The user sets a pressure washer's spray pressure by turning this part, often with wet or gloved hands; it takes 1.2 N·m at the highest setting. It is pressed for good onto a brass sleeve with a knurl 14 mm long that tapers from 30 mm by 1 degree a side. Above the knurl, the sleeve narrows to 26.5 mm across. Measured from the knurl's lower end, it reaches a height of 68.5 mm, and a factory-set screw and lock nut stand on it up to 73 mm. They must be covered so that users leave them alone. It sees sun, water and detergent. Quantity: 4,000 a year.

A deep closed cup covers the setting screw and gives a long grip. Its bore is 75 mm deep, 2 mm more than the screw needs, under a 3 mm top.

It is injection-moulded in black, UV-stabilised polypropylene, which stands water and detergent and is cheap. Without the stabiliser, sun would make it brittle, and as the press fit keeps it stretched, it could split and bare the setting screw. The bore starts at 29.92 mm and tapers 1 degree a side. That is both the core's draft and the knurl's taper, so the press fit holds along the whole knurl. Higher up, the bore still clears the 26.5 mm sleeve.

At 37 mm across, 1.2 N·m means about 65 N at the rim. Ten flutes stop wet fingers from slipping. They start 5 mm above the lower edge, which leaves a full ring round the mouth, where the press fit stretches the plastic. The wall is 3.5 mm between the flutes and about 2.1 mm behind them. The flutes widen upward, so the part draws from the mould in one direction.

The model, in OpenSCAD:

```openscad
// Knob.

$fn = 96;

KNOB_D = 37;
KNOB_L = 78;
ADJUSTER_D = 30;
KNOB_DRAFT = 1;

bore = ADJUSTER_D - 0.08;

fillet_r = 2;
fillet_steps = 24;
flute_d = 7;
flute_count = 10;
flute_z = 5;
eps = 0.01;

// Change in radius over a height h at the draft angle
function draft(h) = h * tan(KNOB_DRAFT);

// Drafted body with a rounded top edge
module body() {
    fillet_z = KNOB_L - fillet_r;
    fillet_x = KNOB_D / 2 - draft(fillet_z) - fillet_r / cos(KNOB_DRAFT);

    rotate_extrude()
        polygon(concat(
            [[0, 0], [KNOB_D / 2, 0]],
            [for (i = [0 : fillet_steps])
                let (a = KNOB_DRAFT + (90 - KNOB_DRAFT) * i / fillet_steps)
                [fillet_x + fillet_r * cos(a), fillet_z + fillet_r * sin(a)]],
            [[0, KNOB_L]]
        ));
}

module flutes() {
    for (i = [0 : flute_count - 1])
        rotate([0, 0, i * 360 / flute_count])
            translate([KNOB_D / 2 + 2, 0, flute_z])
                cylinder(h = KNOB_L, r1 = flute_d / 2, r2 = flute_d / 2 + draft(KNOB_L));
}

module adjuster_bore() {
    depth = KNOB_L - 3;

    translate([0, 0, -eps])
        cylinder(h = depth + eps, r1 = bore / 2 + draft(eps), r2 = bore / 2 - draft(depth));
}

module knob() {
    difference() {
        body();
        flutes();
        adjuster_bore();
    }
}

knob();
```
